The drone's battery slides into its bay from the rear and must land in the right place without anyone looking. A rail on each side of the bay floor carries and guides it: 400 a year.

The pack weighs 9 kg and is 164 mm wide, 262 long and 106 high, with 5 mm rounded edges. Measured from the bay's centre line, the side panels stand at 94.5 mm. Corner posts reach in to 84.5 mm and leave 247 mm of free length between front and rear. Screw heads 2.2 mm high stand on the floor under the pack. Foam strips, 12 mm wide and 8 mm thick when free, go between pack and rail on each side, and should be squeezed to 5.5 mm.

Expect 3 g in a hard landing, and water on the floor. The floor is phenolic laminate and must not be drilled here.

The pack needs a ledge under it and a wall beside it, which is an angle. I take extruded ABS angle, saw it to length and bond it to the floor. ABS glues well, slides easily and won't scratch the pack.

The foot is 3 mm thick, so the pack rides over the 2.2 mm screw heads and water can pass below. It is 22 mm wide and reaches 14 mm under the pack. The wall is 2.5 mm thick and 20 mm high, enough to back the 12 mm foam. With the rail's outside at 90 mm from the centre line, the wall's face is at 87.5 mm, which leaves the foam its 5.5 mm.

At 220 mm the rail fits between the corner posts. Both ends are cut with one compound slant that slopes foot and wall together, so a badly aimed pack is lifted onto the foot and steered between the walls. The ends match, so one piece serves left and right.

The part in CadQuery (millimetres):

```python
"""Battery rail. An angle along z, with its middle at z = 0: x runs from the rail's outside in under the pack, and y up from the bay's floor. Its ends are cut back on the slant, which leads the pack onto the foot and between the walls."""

import math
import cadquery as cq

RAIL_W, RAIL_H, RAIL_FOOT, RAIL_WALL, RAIL_RAMP = 22, 20, 3, 2.5, 55  # the pack slides in on two rails
RAIL_L = 220

RAIL = [(0, 0), (RAIL_W, 0), (RAIL_W, RAIL_FOOT), (RAIL_WALL, RAIL_FOOT), (RAIL_WALL, RAIL_H), (0, RAIL_H)]

slope = math.tan(math.radians(RAIL_RAMP))
result = cq.Workplane("XY").polyline(RAIL).close().extrude(RAIL_L / 2, both=True)
for s in (1, -1):
    end = cq.Plane(origin=(0, 0, s * RAIL_L / 2), xDir=(1, -1, 0), normal=(slope, slope, s))
    result = result.cut(cq.Workplane(end).rect(RAIL_L, RAIL_L).extrude(RAIL_H * 2))
```
